At the end of each push rod in a dish-pointing rig, a stud with a ball passes the rod's pull to a brass socket. Measured back from the ball's centre, the socket's cup is 16.08 mm across and narrows to a 14.45 mm mouth 3.5 mm behind the centre, and the rod's end face is at 40 mm: 10 mm outside, with an M7 × 0.5 thread 11 mm deep. The stud is put in through the socket's open front and screwed into the rod from there; in use it tilts up to 30° in the mouth and carries 420 N, greased, indoors, and four are needed a year.

It has to pass through a 14.45 mm mouth and stop at the ball, so everything behind the 16 mm ball is slimmer than the mouth. It is turned in 303, in one piece, and polished so that the ball runs smoothly in brass.

Tilt sets the neck: 6 mm, blended into the ball with a 1.5 mm fillet. The pull gives 420 / 28.3 = 15 MPa there, so clearance governs and not strength. From 10 mm behind the centre the neck widens over 3 mm to a shank flush with the rod.

The shank ends in a shoulder at 40 mm, where it seats on the rod. A relief of 6.2 × 1.3 mm lets the M7 × 0.5 thread screw fully home. A 1.5 mm slot in the front of the ball takes a screwdriver through the open socket. Thread and shank come first; the ball is then turned from a collet on the shank.

The model, in CadQuery:

```python
"""Ball stud."""

import cadquery as cq

EDGE = 0.5  # lead-ins and broken edges
RUN = 0.05  # a sliding shaft under its bore
SLOT_W, SLOT_DEPTH = 1.5, 1.2  # for a screwdriver
ROD_D = 10
STUD_L = 40
STUD_BALL_D, STUD_NECK_D, STUD_NECK_L, STUD_TAPER, STUD_FILLET = 16, 6, 10, 3, 1.5
STUD_THREAD = 7
STUD_THREAD_L = 10
STUD_RELIEF = (6.2, 1.3)

shank, relief, tip = (ROD_D - RUN) / 2, STUD_RELIEF[0] / 2, -STUD_L - STUD_THREAD_L
stud = (
    cq.Workplane("XZ")
    .polyline([
        (0, tip),
        (STUD_THREAD / 2 - EDGE, tip),
        (STUD_THREAD / 2, tip + EDGE),
        (STUD_THREAD / 2, -STUD_L - STUD_RELIEF[1]),
        (relief, -STUD_L - STUD_RELIEF[1]),
        (relief, -STUD_L),
        (shank - EDGE, -STUD_L),
        (shank, -STUD_L + EDGE),
        (shank, -STUD_NECK_L - STUD_TAPER),
        (STUD_NECK_D / 2, -STUD_NECK_L),
        (STUD_NECK_D / 2, 0),
        (0, 0),
    ])
    .close()
    .revolve(360, (0, 0, 0), (0, 1, 0))
    .union(cq.Workplane("XY").sphere(STUD_BALL_D / 2))
)
stud = stud.edges(
    cq.selectors.BoxSelector(
        (-STUD_NECK_D, -STUD_NECK_D, -STUD_BALL_D / 2),
        (STUD_NECK_D, STUD_NECK_D, 1 - STUD_BALL_D / 2),
    )
).fillet(STUD_FILLET)
slot = (
    cq.Workplane("XY", origin=(0, 0, STUD_BALL_D / 2))
    .rect(STUD_BALL_D, SLOT_W)
    .extrude(-2 * SLOT_DEPTH)
)

result = stud.cut(slot)
```
